Design the cross-member that carries one end of a roller deck in a tower. Datum: the middle of the lane, at the height of the deck's underside.

It spans two 60 mm square posts whose inner faces are 365 mm out on each side. Each post offers an M6 thread on its end-on face, 395 mm out and 22 mm below datum. The deck is bolted down with M6 screws from above, 279 mm out on each side and 25 mm in from that post face, toward the deck.

Totes on the tier below pass underneath. Their tops come up to 115 mm below datum, within 215 mm of the middle, and they need at least 15 mm of air. The worst load is a 30 kg tote at this end plus half the deck, 42 kg in all. We fit 2,000 a year.

The totes leave 100 mm of height in the middle, more than the load needs, so the web is deepest only where the post screws ask for it. The bearer is an angle folded from 3 mm DC01, 840 mm long. Its web lies on the post faces and its 40 mm flange reaches in under the deck.

Over the lane it is 35 mm high, which leaves 80 mm above the totes. Outside the lane the web drops to 47 mm and surrounds the post screws. The flange is 640 mm long, so it passes between the posts.

The 42 kg puts 205 N on each deck screw. The weakest place is where the flange stops, 75 mm from the post screw: 15 N m on a web 29 mm high is about 37 MPa. The deck screw also stands 26.5 mm off the middle of the web's thickness and twists it with 5.4 N m: about 66 MPa in shear, and at most 120 MPa together with the bending. DC01 yields at 140 MPa or more, so 3 mm holds, but with little to spare; the deck's rail, bolted flat on the flange, takes some of the twist. 3 mm is too thin for a good M6 thread, so the flange has 9 mm holes for rivet nuts.

The part in CadQuery (millimetres):

```python
"""Tier bearer."""

import math

import cadquery as cq

SIDES = (1, -1)
CLEAR = {3: 3.4, 4: 4.5, 5: 5.5, 6: 6.6, 8: 9, 10: 11}
RIVET_NUTS = {4: (6, 3, 9), 5: (7, 3.5, 10), 6: (9, 3, 12), 8: (11, 6, 15)}  # hole; depths at which the thread begins and ends
POST = 60
FRAME_Y = 395
FRAME_IN, FRAME_OUT = FRAME_Y - POST / 2, FRAME_Y + POST / 2
BEARER, BEARER_HOLE, BEARER_DROP = (40, 35, 3), 25, 22
ROLLER_PLAY = 3
RAIL_SCREW = 16
DECKS = {"Tier": dict(roller=520)}  # rollers: length


def symmetric(half):
    """An outline from its right half."""
    return [*half, *[(-u, v) for u, v in reversed(half)]]


def rail_screw_y(kind):
    return DECKS[kind]["roller"] / 2 + ROLLER_PLAY + RAIL_SCREW


w, h, t = BEARER
web = (
    cq.Workplane("YZ")
    .workplane(offset=-t)
    .polyline(symmetric([(FRAME_IN - 25, -h), (FRAME_IN - 10, -h - 12), (FRAME_OUT - 5, -h - 12), (FRAME_OUT - 5, -2 * t)]))
    .close()
    .extrude(t)
)

c = math.sqrt(0.5)
flange = (
    cq.Workplane("XZ")
    .moveTo(-t, -2 * t)
    .threePointArc((t - 2 * t * c, -2 * t + 2 * t * c), (t, 0))
    .lineTo(w - t, 0)
    .lineTo(w - t, -t)
    .lineTo(t, -t)
    .threePointArc((t - t * c, -2 * t + t * c), (0, -2 * t))
    .close()
    .extrude(FRAME_IN - 45, both=True)
)

result = (
    web.union(flange)
    .copyWorkplane(cq.Workplane("YZ"))
    .pushPoints([(s * FRAME_Y, -BEARER_DROP) for s in SIDES])
    .circle(CLEAR[6] / 2)
    .cutBlind(-t)
    .copyWorkplane(cq.Workplane("XY"))
    .pushPoints([(BEARER_HOLE, s * rail_screw_y("Tier")) for s in SIDES])
    .circle(RIVET_NUTS[6][0] / 2)
    .cutBlind(-t)
)
```
